- Guards a toy mouse's cord tail where it leaves the body, and closes the hole round it.
- Datum: inner face of the body's wall, on the hole's axis, measured rearward.
- Wall: two shells that close round a 5.1 mm hole; outer face at 1.5 mm.
- Brass crimp on the cord: barrel 4 mm across as far as 5 mm, widening to 4.6 over the last 0.8 mm at the datum. Its head lies inside the wall and takes the tail's whole 50 N pull.
- Cord: 4.5 mm polyester braid, which can be squeezed to 3.2.
- The tail whips to all sides, and the ferrule strikes the floor when the body rears.
- 200,000 a year, for indoor use among hair.

Since the crimp carries the pull, this piece only has to bend and seal. TPU does both, and moulding it straight over braid and crimp saves a threading step and leaves no gap for hair.

It is 5.2 mm across, 0.1 mm more than the hole, so the closing shells squeeze it. A collar 6.2 mm across begins at 1.5 mm, against the wall's outer face. Between collar and crimp head the neck sits like a grommet.

The sleeve runs to 12.8 mm, which leaves 7.8 mm beyond the stiff barrel to spread the cord's bend. The wall is 0.6 mm over the straight barrel and 1 mm over the squeezed braid. At the rear the bore opens to 3.9 mm, where the braid swells again. The collar's rear edge is rounded by 0.45 mm.

The part in CadQuery (millimetres):

```python
"""Tail ferrule. A soft sleeve, moulded over braid and crimp. It bends with the tail and carries none of its pull;
between its collar and the crimp's head it grips the shells' wall like a grommet.
Its axis is x, with rearward toward -x; the datum, the inner face of the body's wall, lies at x = -16.2."""

import cadquery as cq

TAIL_WALL_X = -16.2
FERRULE_D, FERRULE_END_X = 5.2, -29
COLLAR_D, COLLAR_X, COLLAR_T = 6.2, -17.7, 1.5
CRIMP_D = 4
CRIMP_L = 5
CRIMP_HEAD_T = 1.1
CRIMP_OPEN_D, CRIMP_OPEN_BORE, CRIMP_NECK_L = 4.6, 3.9, 0.8  # the barrel is made open, to take the braid, and stays so at the head
CORD_END_D, CORD_MOUTH_D, CORD_MOUTH_L = 3.2, 3.9, 2  # the braid is squeezed in ferrule and crimp
CORD_BEAD_D, CORD_BEAD_T = 4.2, 0.5  # its end is melted into the crimp's countersink


def ferrule_core():
    """The braid and the crimp's barrel, as they lie in the ferrule."""
    barrel = (
        cq.Workplane("XY")
        .polyline([
            (TAIL_WALL_X - CRIMP_L, 0),
            (TAIL_WALL_X, 0),
            (TAIL_WALL_X, CRIMP_OPEN_D / 2),
            (TAIL_WALL_X - CRIMP_NECK_L, CRIMP_D / 2),
            (TAIL_WALL_X - CRIMP_L, CRIMP_D / 2),
        ])
        .close()
        .revolve(360, (0, 0, 0), (1, 0, 0))
    )
    return cord_end().union(barrel)


def cord_end():
    """The squeezed braid, which swells again in the ferrule's mouth, and the bead on its end."""
    mouth, squeezed, tip = CORD_MOUTH_D / 2, CORD_END_D / 2, TAIL_WALL_X + CRIMP_HEAD_T
    return (
        cq.Workplane("XY")
        .polyline([
            (FERRULE_END_X, 0),
            (tip, 0),
            (tip, CORD_BEAD_D / 2),
            (tip - CORD_BEAD_T, CRIMP_OPEN_BORE / 2),
            (TAIL_WALL_X, CRIMP_OPEN_BORE / 2),
            (TAIL_WALL_X - CRIMP_NECK_L, squeezed),
            (FERRULE_END_X + CORD_MOUTH_L, squeezed),
            (FERRULE_END_X + CORD_MOUTH_L / 4, mouth),
            (FERRULE_END_X, mouth),
        ])
        .close()
        .revolve(360, (0, 0, 0), (1, 0, 0))
    )


collar = (
    cq.Workplane("YZ", origin=(COLLAR_X - COLLAR_T, 0, 0))
    .circle(COLLAR_D / 2)
    .extrude(COLLAR_T)
    .faces("<X")
    .edges()
    .fillet(0.45)
)

ferrule = (
    cq.Workplane("YZ", origin=(FERRULE_END_X, 0, 0))
    .circle(FERRULE_D / 2)
    .extrude(TAIL_WALL_X - FERRULE_END_X)
    .union(collar)
    .cut(ferrule_core())
)

result = ferrule
```
